- Clamps an aluminium motor body, 205 mm long, between its front and rear shields.
- Datum: the outer face of the front shield's back plate, z = 0, with z rearward.
- Front: a 6.6 mm hole, 10 mm long. A standard M6 nut and 1.6 mm washer sit ahead of z = 0.
- Rear: an M6 hole in cast aluminium starts at z = 215, with 16 mm of full thread.
- A flange stands at z = −39. Its fixing screws go in from behind on the same line, so keep everything from there to z = −12 free.
- Clamp force: 4 kN at 20 °C. Body and rod reach 120 °C together.
- 12,000 a year.

Heat, more than the 4 kN, sets the strength. Aluminium grows more than steel: 11.5 × 10⁻⁶ × 100 K × 210,000 MPa adds up to 240 MPa in the shank, or 5.5 kN. The total of 9.5 kN on the 20.1 mm² thread is about 470 MPa, too much for a soft 5.8 rod. Boron steel hardened to class 10.9 takes it.

The rod is wire cut to 238 mm with a thread rolled on each end. Its 5.4 mm shank is close to the M6 pitch diameter, as rolling needs.

The rear end reaches 12.5 mm into the aluminium, about two diameters, and stops short of the last full thread. The front tip stands 10.5 mm ahead of the plate: washer, nut and 3.7 mm to spare, clear of the flange screws. The threads are 18 mm long at the front and 16 mm at the rear.

The model, in CadQuery:

```python
"""Tie rod. M6 rolled on both ends. Here z = 0 is the front tip, 10.5 mm ahead of the brief's datum."""

import cadquery as cq

ROD_L = 238
ROD_SHANK = 5.4
ROD_THREADS = (18, 16)


front, rear = ROD_THREADS
rod = (
    cq.Workplane("XY")
    .circle(3)
    .extrude(front)
    .faces(">Z")
    .workplane()
    .circle(ROD_SHANK / 2)
    .extrude(ROD_L - front - rear)
    .faces(">Z")
    .workplane()
    .circle(3)
    .extrude(rear)
    .faces("<Z or >Z")
    .edges()
    .chamfer(0.5)
)

result = rod
```
